Daylight has to reach a light sensor inside a curtain robot through a round hole of 6.16 mm in its 1.8 mm thick housing wall. The sensor sits on the hole's axis on a circuit board 2.8 mm behind the wall's inner face, and the same board carries an indicator lamp whose light must not disturb it. The part should end flush with the outside and can't be pushed in by a finger or fall out; it is used indoors at 0 to 45 °C, and 200,000 are needed a year.

It has to pass light from the front and weaken what comes from the side. I mould it in grey polycarbonate, with polished faces in the tool.

A 6 mm plug fills the hole and ends flush, with a small chamfer at its rim. Behind the wall it widens to 8 mm. The shoulder takes the adhesive and stops the part from coming out forward.

From there a skirt runs back toward the board and surrounds the sensor, so most of the lamp's light has to cross 1.1 mm of tinted plastic to reach it. It ends 0.5 mm short of the board, so tolerances never press on the board. If a finger pushes hard enough to break the bond, the skirt meets the board and the window stays in its hole.

The middle is hollowed from behind to 1.4 mm, so that more light gets through the tinted plastic. The recess round the sensor is 5.8 mm wide.

The model, in FreeCAD:

```python
"""Sensor window. Its skirt stands round the light sensor, just clear of the board."""

import FreeCAD as App
import Part
from FreeCAD import Vector

DEPTH = 44
PANEL_RISE = 1
WALL = 1.8
SENSOR_D = 6
FACE_Y = DEPTH / 2
BELLY_Y = FACE_Y - PANEL_RISE
BOARD_T = 1.2
BOARD_Y = 15.2
BOARD_BACK_Y = BOARD_Y + BOARD_T


def turned(profile):
    """A profile in (radius, z), revolved about z."""
    points = [Vector(x, 0, z) for x, z in profile]
    face = Part.Face(Part.makePolygon(points + points[:1]))
    return face.revolve(Vector(0, 0, 0), Vector(0, 0, 1), 360)


r, skirt = SENSOR_D / 2, BOARD_BACK_Y + 0.5 - BELLY_Y + WALL
window = turned([(0, 0.4), (r - 1.2, 0.4), (r - 1.2, -1.1), (r - 0.1, -1.1), (r - 0.1, skirt), (r + 1, skirt), (r + 1, 0), (r, 0), (r, WALL - 0.3), (r - 0.3, WALL), (0, WALL)])

result = window
Part.show(result)
```
